- Plugs an aircraft's outer wing into its centre wing, and carries all the bending there.
- Datum: the joint between the wings; x runs outward.
- Both sides are square tubes, 25 mm outside with 1.5 mm walls. The outer one rises by 2.6° and is 230 mm deep.
- Inner tube: two upright M6 bolts at x = −70.7 and −38.7 clamp the joiner down on the tube's floor.
- Outer tube: one M6 screw from above, 100 mm out, draws the joiner up against the tube's ceiling.
- Load: 192 N·m upward bending at 3 g.
- In an overload the joiner must yield before the tubes, which yield at about 480 N·m undrilled.
- The outer wing comes off for transport.
- Two per aircraft, 80 a year.

The tubes leave a 22 mm square, so the joiner is 21.6 mm: 0.4 mm of play lets it slide, and the bolts take that play up.

It is milled from 6061 bar as an I-section, with pockets 15 mm high and a 2.4 mm web. That leaves a section modulus of about 1,120 mm³. At 192 N·m the stress is about 170 MPa, against a yield of 276. The joiner starts to yield at about 310 N·m, well before the tubes. A stronger alloy would move the damage into the wing.

The metal stays solid for at least 8 mm each side of every bolt's axis, where clamping and bending meet, which leaves 4.7 mm beside a clear hole. It is also solid for about 7.5 mm just outboard of the kink. The bar reaches 170 mm into each tube, which keeps the pressure on the thin walls low. Its ends are chamfered by 2 mm to find the tube, and its long edges by 1.5 mm to clear the tube's corners. The outer hole is tapped right through; the inner two are clear.

The model, in CadQuery:

```python
"""Wing joiner. An I-section with the dihedral's kink, solid at its bolts, meant to bend at 6 g before the wing breaks.

Here the joiner runs outward along y, from the joint at y = 0. z = 0 is the wing's chord plane, 1.5 mm over the inner tube's floor.
"""

import math
import cadquery as cq

CLEAR = {3: 3.4, 4: 4.5, 5: 5.5, 6: 6.6}  # clearance holes, ISO 273
PANEL_X = 666.7
DIHEDRAL = 2.6
SPAR = 25
SPAR_WALL = 1.5
SPAR_Z = -3
BOOM_BOLT_X = 16  # the inner tube's bolts lie this far each side of BOOM_X
JOINER_PLAY = 0.4
JOINER_REACH = 170
JOINER_BOLT = 100
JOINER = SPAR - 2 * SPAR_WALL - JOINER_PLAY
JOINER_POCKET, JOINER_WEB, JOINER_LAND, JOINER_EDGE = 15, 2.4, 8, 1.5  # height of the pockets in its flanks, and their distance from a bolt or end.
BOOM_X = 612


def on_panel(x, z):
    """A point of the outer wing, as the distance from the wing joint and the height over the chord plane."""
    c, s = math.cos(math.radians(DIHEDRAL)), math.sin(math.radians(DIHEDRAL))
    return x * c - z * s, x * s + z * c


SPAR_FLOOR, SPAR_CEILING = SPAR_Z + SPAR_WALL, SPAR_Z + SPAR - SPAR_WALL
JOINER_TOP, JOINER_KINK, JOINER_LEAD = SPAR_FLOOR + JOINER, -JOINER_PLAY / math.tan(math.radians(DIHEDRAL)), 2
JOINER_OUTLINE = [(-JOINER_REACH, SPAR_FLOOR), (JOINER_KINK, SPAR_FLOOR), on_panel(JOINER_REACH, SPAR_CEILING - JOINER), on_panel(JOINER_REACH, SPAR_CEILING),
                  (JOINER_KINK - JOINER * math.tan(math.radians(DIHEDRAL / 2)), JOINER_TOP), (-JOINER_REACH, JOINER_TOP)]
JOINER_BOLT_X = [BOOM_X + x - PANEL_X for x in (-BOOM_BOLT_X, BOOM_BOLT_X)]


def joiner_pocket(lands, z, angle):
    """A slot along the joiner's middle, between its ends, its bolts and its kink."""
    return (
        cq.Workplane("YZ", origin=(JOINER_WEB / 2, sum(lands) / 2, z))
        .slot2D(lands[1] - lands[0] - 2 * JOINER_LAND, JOINER_POCKET)
        .extrude(JOINER)
        .rotate((0, 0, 0), (1, 0, 0), angle)
    )


part = (
    cq.Workplane("YZ")
    .polyline(JOINER_OUTLINE)
    .close()
    .extrude(JOINER / 2, both=True)
    .edges("|X")
    .filter(lambda e: abs(e.Center().y) > JOINER_REACH / 2)
    .chamfer(JOINER_LEAD)
    .faces("<X or >X")
    .edges()
    .chamfer(JOINER_EDGE)
)

for lands, z, angle in (((-JOINER_REACH, JOINER_BOLT_X[0]), SPAR_FLOOR + JOINER / 2, 0), ((JOINER_BOLT_X[1], 0), SPAR_FLOOR + JOINER / 2, 0),
                        ((-JOINER_LAND, JOINER_BOLT), SPAR_CEILING - JOINER / 2, DIHEDRAL), ((JOINER_BOLT, JOINER_REACH), SPAR_CEILING - JOINER / 2, DIHEDRAL)):
    pocket = joiner_pocket(lands, z, angle)
    part = part.cut(pocket).cut(pocket.mirror("YZ"))

clearance_holes = (
    cq.Workplane("XY", origin=(0, 0, JOINER_TOP))
    .pushPoints([(0, x) for x in JOINER_BOLT_X])
    .circle(CLEAR[6] / 2)
    .extrude(-(JOINER + 3))
)
tapped_hole = (
    cq.Workplane("XY", origin=(0, JOINER_BOLT, SPAR_CEILING))
    .circle(6 / 2)
    .extrude(-(JOINER + 2))
    .rotate((0, 0, 0), (1, 0, 0), DIHEDRAL)
)

result = part.cut(clearance_holes).cut(tapped_hole)
```
